Inside the turret of a desktop robot arm, a 57 mm square stepper motor of 1.2 kg needs a mount that lets it move 1.5 mm each way along x to tension its belt, which pulls with 105 N. From the motor's axis, four M3 standoffs stand at x = -59 and +44, z = -24.8 and +23.6. The motor has a 38.1 mm pilot, 1.6 mm high, and four 5.1 mm holes on a 47.14 mm square. The same piece steadies the end of a pulley's axle, held by an M5 screw at x = -42, z = -1. The room reaches from z = -30 to +28.8, is enclosed, and gets warm when the motor holds a load. On the axle's side, two 10 mm screw bosses of the turret reach in to x = -64.3, at z = -21 and +15. Ten a year.

A flat plate does the whole job, so I cut it by laser from 3 mm aluminium 5052. At ten a year this needs no tooling. Aluminium also spreads the motor's heat and does not creep under the steady belt pull, as a warm printed plate would.

The plate is 112.4 x 57.8 mm and leaves 0.5 mm to the room above and below. The pilot sits in a slot 38.4 mm wide, and the four motor screws are M4 in slots 4.5 mm wide. All five slots allow 1.5 mm each way along x, so the pilot guides the motor while it is moved, and the four screws then clamp it.

The standoffs have plain 3.2 mm holes, and the axle's screw a 5.2 mm one. These two stay round, because only the motor should move. The edge on the axle's side steps in between the two standoffs.

The part in CadQuery (millimetres):

```python
"""Shoulder motor plate. Aluminium: it spreads the motor's heat. The motor slides in its slots to tension the first belt.

Drawn flat: the sketch's y is the brief's z, and the motor's axis stands at (6, 73), not at the origin.
"""

import math
import cadquery as cq

PLAY = 0.15  # each side of the motor's pilot
CLEAR = {2: 2.4, 3: 3.6, 4: 4.5, 5: 5.5}
PITCH = 5
M23_HOLES = 47.14
M23_PILOT = 38.1
DRUM_Z = 43
DECK_Z = 105
DECK_T = 3.2
SHOULDER_MOTOR = (6, 73)
MOUNT_T = 3
MOUNT_X = (-53, 50)
MOUNT_HALF = 24.2
MOUNT_EAR = 4.7
MOUNT_WAIST = -46
MOUNT_HOLE = 3.2
PIVOT_HOLE = 5.2
MOTOR_SLIDE = 1.5
SMALL_TEETH = 15
WHEEL_TEETH = 30
SHORT_BELT = 200
ECCENTRIC = 1
ALL = (-300, 300)


def both(half, middle=0):
    return middle - half, middle + half


def square(side, centre=(0, 0)):
    return [(x, y) for x in both(side / 2, centre[0]) for y in both(side / 2, centre[1])]


def pitch_r(teeth):
    return teeth * PITCH / (2 * math.pi)


def belt_path(wheels):
    """For (x, y, pitch radius) in anticlockwise order, a negative radius being an idler on the belt's back:
    each wheel with the heading at which the belt arrives, its wrap, and the free run after it."""
    headings, runs = [], []
    for (x0, y0, r0), (x1, y1, r1) in zip(wheels, wheels[1:] + wheels[:1]):
        span = math.hypot(x1 - x0, y1 - y0)
        headings.append(math.atan2(y1 - y0, x1 - x0) + math.asin((r0 - r1) / span))
        runs.append(math.sqrt(span**2 - (r0 - r1) ** 2))
    wraps = [(headings[k] - headings[k - 1]) * math.copysign(1, w[2]) % math.tau * abs(w[2]) for k, w in enumerate(wheels)]
    return [(w, headings[k - 1], wraps[k], runs[k]) for k, w in enumerate(wheels)]


def belt_length(wheels):
    return sum(wrap + run for _, _, wrap, run in belt_path(wheels))


def taut(wheels_at, length, slack, tight):
    """The setting between slack and tight at which a belt of that length just fits."""
    for _ in range(40):
        middle = (slack + tight) / 2
        slack, tight = (middle, tight) if belt_length(wheels_at(middle)) < length else (slack, middle)
    return middle


def centres(big, small, length):
    return taut(lambda c: [(0, 0, pitch_r(big)), (c, 0, pitch_r(small))], length, pitch_r(big), length / 2)


FIRST_AXLE = (SHOULDER_MOTOR[0] - centres(WHEEL_TEETH, SMALL_TEETH, SHORT_BELT), SHOULDER_MOTOR[1])
FIRST_PIVOT = (FIRST_AXLE[0], FIRST_AXLE[1] - ECCENTRIC)
CEILING_Z = DECK_Z - DECK_T
MOUNT_SCREWS = [(x, z) for x in MOUNT_X for z in both(MOUNT_HALF, (DRUM_Z + CEILING_Z) / 2)]
SHOULDER_MOTOR_SCREWS = square(M23_HOLES, SHOULDER_MOTOR)

(left, right), (low, high) = MOUNT_X, (MOUNT_SCREWS[0][1], MOUNT_SCREWS[1][1])
pilot = M23_PILOT + 2 * PLAY

plate = (
    cq.Workplane("XY")
    .moveTo((left + right) / 2, (low + high) / 2)
    .rect(right - left + 2 * MOUNT_EAR, high - low + 2 * MOUNT_EAR)
    .extrude(MOUNT_T)
    .edges("|Z")
    .fillet(MOUNT_EAR)
    # more room beside the turret's bosses, which the edge at the standoffs passes by 0.6
    .moveTo((ALL[0] + MOUNT_WAIST) / 2, (low + high) / 2)
    .rect(MOUNT_WAIST - ALL[0], high - low - 2 * MOUNT_EAR)
    .cutBlind(MOUNT_T)
    .pushPoints([SHOULDER_MOTOR])
    .slot2D(2 * MOTOR_SLIDE + pilot, pilot)
    .cutBlind(MOUNT_T)
    .pushPoints(SHOULDER_MOTOR_SCREWS)
    .slot2D(2 * MOTOR_SLIDE + CLEAR[4], CLEAR[4])
    .cutBlind(MOUNT_T)
    .pushPoints(MOUNT_SCREWS)
    .circle(MOUNT_HOLE / 2)
    .cutBlind(MOUNT_T)
    .pushPoints([FIRST_PIVOT])
    .circle(PIVOT_HOLE / 2)
    .cutBlind(MOUNT_T)
)

result = plate
```
